This plate closes the underside of a racing quadcopter's centre. It clamps four arm roots from below and carries the battery.

Measure from the centre, x across and y along:
- One M3 button screw for each arm passes up at (±18.9, ±19.3). The heads are 5.7 mm across. The arms run outward through these points and are about 12 mm wide there.
- A central key lies on the plate's upper face. Its four screw heads, 5.7 mm across and 1.65 mm high, point down at (±10, ±10). They should locate the plate but must not hold it off the arms.
- A 16 x 2 mm battery strap crosses the upper face along x, centred on y = 0, and wraps down round both sides. It pulls down with 28 N; thrust also presses each arm's root down with about 80 N.

It lands on grass and concrete. Yearly need: 400.

The plate has to press on the arms and nothing else. In 2 mm phenolic laminate, 6 mm holes swallow the key's 1.65 mm screw heads and locate the plate on them with 0.15 mm a side.

Round lobes, 8.6 mm wide, reach out under the arms to 31.3 mm from the centre. The arm screws pass through 3.2 mm holes, and their heads sit in seats 6.2 mm across and 0.3 mm deep.

The strap loads each side with about 14 N between screws 38.5 mm apart. Beside the 10 mm centre bore the plate is 12.2 mm wide, so it bends to about 17 MPa. The arm roots' 80 N needs a test.

The plate is routed with its underside up, so the screw seats are cut in the same setting as the outline. On both faces the outline and the 6 mm holes have a 0.3 mm chamfer, because a sharp edge would saw at the strap and catch an arm being pushed in. The centre bore and the slots are drawn without one; the strap lies across the bore, so its edge must be deburred.

CAD program (FreeCAD, mm):

```python
"""Bottom plate, built with its underside up: z = 0 is the upper face, which lies against the arms."""

import math
import FreeCAD as App
import Part
from FreeCAD import Vector

ARM_ANGLE = 45.5  # from the cross axis: a barely stretched X
ARM_SCREW_R = 27
STACK = 20  # between the key's screws, across and along
PLATE_T = 2
CLEAR_D = 3.2
EDGE_BREAK = 0.3
SPOT_D, SPOT_DEPTH = 6.2, 0.3  # seats for the arm screws' heads
WAIST_HALF = 17.2
LOBE_R, LOBE_FILLET = 4.3, 1.5  # under the arms
TAB_HALF, TAB_Y, TAB_R = 7.2, 20.6, 2
BOTTOM_SLOT_Y, BOTTOM_SLOT_L, BOTTOM_SLOT_W = 16.2, 6.4, 3.8
BOTTOM_BORE = 10
PILOT_D = 6  # the key screws' heads pass through and locate the plate; they don't clamp it
ARM_ANGLES = (ARM_ANGLE, 180 - ARM_ANGLE, 180 + ARM_ANGLE, -ARM_ANGLE)
STACK_HOLES = [(sx * STACK / 2, sy * STACK / 2) for sx, sy in ((1, 1), (-1, 1), (-1, -1), (1, -1))]


def on_arm(along, across=0, angle=ARM_ANGLE):
    """A place along and across an arm, in the frame's x and y."""
    c, s = math.cos(math.radians(angle)), math.sin(math.radians(angle))
    return along * c - across * s, along * s + across * c


ARM_SCREWS = [on_arm(ARM_SCREW_R, 0, angle) for angle in ARM_ANGLES]


def both_sides(half):
    """The corners of a whole outline from those at x >= 0."""
    return half + [(-x, y, r) for x, y, r in reversed(half) if x]


def all_round(quarter):
    """The corners of a whole outline from those of its first quadrant."""
    return both_sides([(x, -y, r) for x, y, r in reversed(quarter) if y] + quarter)


def outline(corners):
    """A face of straights and tangent arcs, from corners (x, y, radius)."""
    points = [Vector(x, y, 0) for x, y, _ in corners]
    bends = []
    for k, (here, (_, _, radius)) in enumerate(zip(points, corners)):
        back = (points[k - 1] - here).normalize()
        on = (points[(k + 1) % len(points)] - here).normalize()
        half_angle = back.getAngle(on) / 2
        reach = radius / math.tan(half_angle)
        start, end = here + back * reach, here + on * reach
        middle = here + (back + on).normalize() * (radius / math.sin(half_angle) - radius)
        if bends and (start - bends[-1][2]).Length < 1e-6:
            bends[-1] = (bends[-1][0], start, end)  # two bends that meet make one round end
        else:
            bends.append((start, middle, end))
    edges = []
    for (_, _, last), (start, middle, end) in zip(bends[-1:] + bends, bends):
        if (start - last).Length > 1e-6:
            edges.append(Part.LineSegment(last, start).toShape())
        edges.append(Part.Arc(start, middle, end).toShape())
    return Part.Face(Part.Wire(edges))


a = math.radians(ARM_ANGLE)
tip = ARM_SCREW_R + LOBE_R
side = (WAIST_HALF - LOBE_R * math.sin(a)) / math.cos(a)  # where a lobe leaves the waist
shoulder = TAB_HALF * math.cos(a) + TAB_Y * math.sin(a)  # and where it leaves the end tab
quarter = [(*on_arm(side, -LOBE_R), LOBE_FILLET), (*on_arm(tip, -LOBE_R), LOBE_R), (*on_arm(tip, LOBE_R), LOBE_R),
           (*on_arm(shoulder, LOBE_R), LOBE_FILLET), (TAB_HALF, TAB_Y, TAB_R)]
plate = outline(all_round(quarter)).extrude(Vector(0, 0, PLATE_T))
for x, y in STACK_HOLES:
    plate = plate.cut(Part.makeCylinder(PILOT_D / 2, PLATE_T, Vector(x, y, 0)))

# the edges of the upper and lower faces; the upright ones are centred at half the thickness
rims = [e for e in plate.Edges if abs(e.CenterOfMass.z - PLATE_T / 2) > PLATE_T / 4]
plate = plate.makeChamfer(EDGE_BREAK, rims)

plate = plate.cut(Part.makeCylinder(BOTTOM_BORE / 2, PLATE_T))
slot = outline(all_round([(BOTTOM_SLOT_L / 2, BOTTOM_SLOT_W / 2, BOTTOM_SLOT_W / 2)])).extrude(Vector(0, 0, PLATE_T))
for y in (-BOTTOM_SLOT_Y, BOTTOM_SLOT_Y):
    plate = plate.cut(slot.translated(Vector(0, y, 0)))

for x, y in ARM_SCREWS:
    plate = plate.cut(Part.makeCylinder(CLEAR_D / 2, PLATE_T, Vector(x, y, 0)))
    plate = plate.cut(Part.makeCylinder(SPOT_D / 2, SPOT_DEPTH, Vector(x, y, PLATE_T - SPOT_DEPTH)))

result = plate
Part.show(result)
```
